A small robot arm in a vending machine's chamber needs a stand that also encloses its shoulder drive. Measure X from the chamber's left wall, Y rearward from the back of the arm's mounting plate, and Z from the floor. The rear wall is at Y 202. The shoulder axis is at X 42, Z 224; its drive, 57 mm square, runs rearward from the plate and must drop in from above. The plate covers X 1 to 97 and Z 170 to 257, with M4 screws at (12, 180), (36, 180), (82, 210) and (82, 242). A removable lid closes the top at Z 255 and the right side above Z 202, its inner side face at X 95, with M4 screws at Y 17 and 187, Z 210. Arm and drive weigh 51 N, and the shoulder's peak torque is 20 N m. The air is damp and sugary; 1,200 are needed a year.

Wall, floor and rear wall already close three sides, so the stand needs only a front and a right side. One L-shaped piece of 2 mm DC01 steel gives both: laser cut, folded once, welded along its edges to the three neighbours and powder coated.

The front is 95 mm wide and 255 mm high, the side 202 mm deep. A 60 mm notch, open at the top and reaching 30 mm below the axis, lets the 57 mm drive down with 1.5 mm to spare each side. The side stops at Z 220, so the lid overlaps it by 18 mm and the box opens wide for service.

Loose nuts would be hard to hold inside the welded box, so six 5.4 mm holes take pressed-in M4 nuts. At 20 N m the farthest plate screw, 49 mm from the pattern's centre, carries about 155 N sideways, which is little for an M4 in 2 mm steel.

CAD program (build123d, mm):

```python
"""Pedestal. Front and side of the arm's box; the shoulder drive lies in its notch.

The brief's zero point lies here at X -160 (WALL_X), Y 338 (PLATE_Y), Z 470 (WELL_Z); the axes point the same way.
"""

import math
from build123d import *

SHEET = 2
NUT_HOLE = {3: 4.2, 4: 5.4, 6: 8.75}  # for a self-clinching nut, by thread
WALL_X = -160  # chamber face of the partition
LINER_Y = 540
WELL_Z = 470
SHOULDER_AT, PLATE_Y = (-118, 694), 338
BOX_X, BOX_Z, BOX_SEAM = -63, 727, 672
PLATE_SCREWS = [(-30, -44), (-6, -44), (40, -14), (40, 18)]
LID_SCREWS = [(355, 680), (525, 680)]


def front(y):
    return Plane.XZ.offset(-y)


def side(x):
    return Plane.YZ.offset(x)


def level(z):
    return Plane.XY.offset(z)


def about(centre, spots):
    return [(centre[0] + u, centre[1] + v) for u, v in spots]


def span(u0, u1, v0, v1, r=0, grow=0):
    """A rectangle between its four sides."""
    w, h = u1 - u0 + 2 * grow, v1 - v0 + 2 * grow
    with BuildSketch() as s:
        with Locations(((u0 + u1) / 2, (v0 + v1) / 2)):
            RectangleRounded(w, h, r + grow) if r else Rectangle(w, h)
    return s.sketch


def dots(spots, d):
    with BuildSketch() as s:
        with Locations(*spots):
            Circle(d / 2)
    return s.sketch


def outline(points):
    """A polygon; a third number rounds that corner."""
    with BuildSketch() as s:
        turn = sum(a[0] * b[1] - a[1] * b[0] for a, b in zip(points, points[1:] + points[:1]))
        Polygon(*[p[:2] for p in (points if turn > 0 else points[::-1])], align=None)
        for x, y, r in (p for p in points if len(p) > 2):
            fillet(s.vertices().sort_by_distance((x, y, 0))[0], r)
    return s.sketch


def folded(points, t, r=None):
    """Section of a folded sheet. The points lie on one face, the metal to their left; r is the inside radius."""
    r, p = r or t, [Vector(*q) for q in points]
    ways = [(b - a).normalized() for a, b in zip(p, p[1:])]
    lefts = [Vector(-w.Y, w.X) for w in ways]
    near, far = [points[0]], [tuple(p[0] + lefts[0] * t)[:2]]
    for k in range(1, len(p) - 1):
        inward = ways[k - 1].cross(ways[k]).Z > 0
        mitre = p[k] + (lefts[k - 1] + lefts[k]) * (t / (1 + lefts[k - 1].dot(lefts[k])))
        near.append((*points[k], r + t * inward))
        far.append((mitre.X, mitre.Y, r + t * (not inward)))
    return outline([*near, points[-1], tuple(p[-1] + lefts[-1] * t)[:2], *far[::-1]])


def pad(sketch, plane, amount, mode=Mode.ADD):
    """Extrudes a sketch from a plane, in the part that is being built."""
    extrude(plane.location * sketch, amount=abs(amount), dir=plane.z_dir * math.copysign(1, amount), mode=mode)


def cut(sketch, plane, amount):
    pad(sketch, plane, amount, Mode.SUBTRACT)


with BuildPart() as box:
    pad(folded([(WALL_X, PLATE_Y), (BOX_X - SHEET, PLATE_Y), (BOX_X - SHEET, LINER_Y)], SHEET), level(WELL_Z), BOX_Z - SHEET - WELL_Z)
    cut(span(BOX_X - 3 * SHEET - 1, BOX_X, PLATE_Y, LINER_Y), level(BOX_SEAM + 18), 60)
    x, z = SHOULDER_AT
    cut(span(x - 30, x + 30, z - 30, BOX_Z + 9, 3) + dots(about(SHOULDER_AT, PLATE_SCREWS), NUT_HOLE[4]), front(PLATE_Y), -SHEET)
    cut(dots(LID_SCREWS, NUT_HOLE[4]), side(BOX_X - SHEET), -SHEET)

result = box.part
```
